This upright wall carries an instrument's pump modules in front and its circuit board behind, and ties the base to a beam above.

Datum: instrument centre, x right, y rear, z from the bench.

- Between base top, z 74, and beam underside, z 365; M4 screws through both at y 180, x −300/−100/100/330, driven from below.
- Mounting face to the front at y 167.
- Five modules at x −130 to 130, pitch 65; each has M3 screws at ±27, z 92.5 and 335.5. Bodies up to 58 wide pass between z 102 and 326. The heaviest weighs 2.2 kg.
- A cover panel with M3 screws at x 168/350, same heights.
- Two valves, 36 across, enter from the rear at x 209 and 286, z 184, lifted by 7.
- Six M3 board posts: x −313/−183, z 145/235/325.
- Room: x ±387. Make 300 yearly.

Everything here hangs on one plane, so I fold the wall from a single 2 mm DC01 sheet. It is a channel 680 mm long and 291 mm high, with both 22 mm flanges turned to the rear, away from the modules.

One opening of 320 × 230 serves all five modules. Bodies 58 wide reach from x −159 to 159, so it runs from x −160 to 160, which leaves 1 mm on each side. An opening from −158 to 159 would catch the leftmost body by 1 mm and leave the rightmost no clearance. Separate openings would leave strips only 7 mm wide between the bodies. It leaves 12 mm behind each module's upper and lower edge, and the screws sit there with 4.4 mm of steel between hole and opening. A second opening of 137 × 76 lets both valves through with room for the lift.

A 2 mm sheet holds too little thread, so the M3 places and the lower flange's M4 places are sized for self-clinching nuts and posts, 4.2 and 5.4 mm. The upper flange has 4.5 mm clearance holes, because those screws go up into the beam. The wall is laser-cut, brushed, folded and powder-coated.

The part in CadQuery (millimetres):

```python
"""Bay wall."""

import cadquery as cq


def grid(us, vs):
    return [(u, v) for u in us for v in vs]


def pair(middle, apart):
    return (middle - apart / 2, middle + apart / 2)


def span(ends):
    return ends[1] - ends[0]


def row(first, pitch, count):
    return [first + k * pitch for k in range(count)]


CLEAR = {1.6: 1.8, 2: 2.4, 3: 3.4, 4: 4.5, 5: 5.5, 6: 6.6}
CLINCH = {3: (4.2, 6.3, 1.5), 4: (5.4, 7.9, 2)}  # self-clinching nuts: hole, body, height
THICK = 2
BASE_TOP = 74
WALL_X, WALL_Y, WALL_FLANGE = (-322, 358), 167, 22
WALL_SCREWS = grid((-300, -100, 100, 330), [WALL_Y + 13])
BOARD = (-248, 235)
BOARD_HOLES = grid((-65, 65), (-90, 0, 90))
MODULE_PITCH = 65
MODULE_Z = (87, 341)
MODULE_XS = row(-2 * MODULE_PITCH, MODULE_PITCH, 5)
MODULE_SCREW_ZS = (MODULE_Z[0] + 5.5, MODULE_Z[1] - 5.5)
MODULE_HOLES = grid(pair(0, 54), MODULE_SCREW_ZS)
MODULE_SCREWS = [(m + x, z) for m in MODULE_XS for x, z in MODULE_HOLES]
PANEL_SCREWS = grid((168, 350), MODULE_SCREW_ZS)
VALVE_XS = (209, 286)
VALVE_Z = 184
BEAM_Z = (365, 402)


def block(xs, ys, zs):
    return cq.Workplane("XY", origin=(xs[0], ys[0], zs[0])).box(span(xs), span(ys), span(zs), centered=False)


def window(xs, zs, radius):
    """A cutter for an opening with rounded corners in the wall's web."""
    return block(xs, (WALL_Y, WALL_Y + THICK), zs).edges("|Y").fillet(radius)


# the bent sheet; the inside radius is one thickness
back = WALL_Y + WALL_FLANGE
inside = (
    block(WALL_X, (WALL_Y + THICK, back), (BASE_TOP + THICK, BEAM_Z[0] - THICK))
    .edges("|X and <Y")
    .fillet(THICK)
)
wall = (
    block(WALL_X, (WALL_Y, back), (BASE_TOP, BEAM_Z[0]))
    .edges("|X and <Y")
    .fillet(2 * THICK)
    .cut(inside)
)

wall = wall.cut(window((-160, 160), (MODULE_Z[0] + 12, MODULE_Z[1] - 12), 3))  # 1 mm beside the outer modules' bodies
wall = wall.cut(window((VALVE_XS[0] - 30, VALVE_XS[1] + 30), pair(VALVE_Z, 76), 6))

standoffs = [(BOARD[0] + x, BOARD[1] + z) for x, z in BOARD_HOLES]
wall = wall.cut(
    cq.Workplane("XZ", origin=(0, WALL_Y, 0))
    .pushPoints(MODULE_SCREWS + PANEL_SCREWS + standoffs)
    .circle(CLINCH[3][0] / 2)
    .extrude(-THICK)
)
wall = wall.cut(
    cq.Workplane("XY", origin=(0, 0, BASE_TOP))
    .pushPoints(WALL_SCREWS)
    .circle(CLINCH[4][0] / 2)
    .extrude(THICK)
)
wall = wall.cut(
    cq.Workplane("XY", origin=(0, 0, BEAM_Z[0]))
    .pushPoints(WALL_SCREWS)
    .circle(CLEAR[4] / 2)
    .extrude(-THICK)
)

result = wall
```
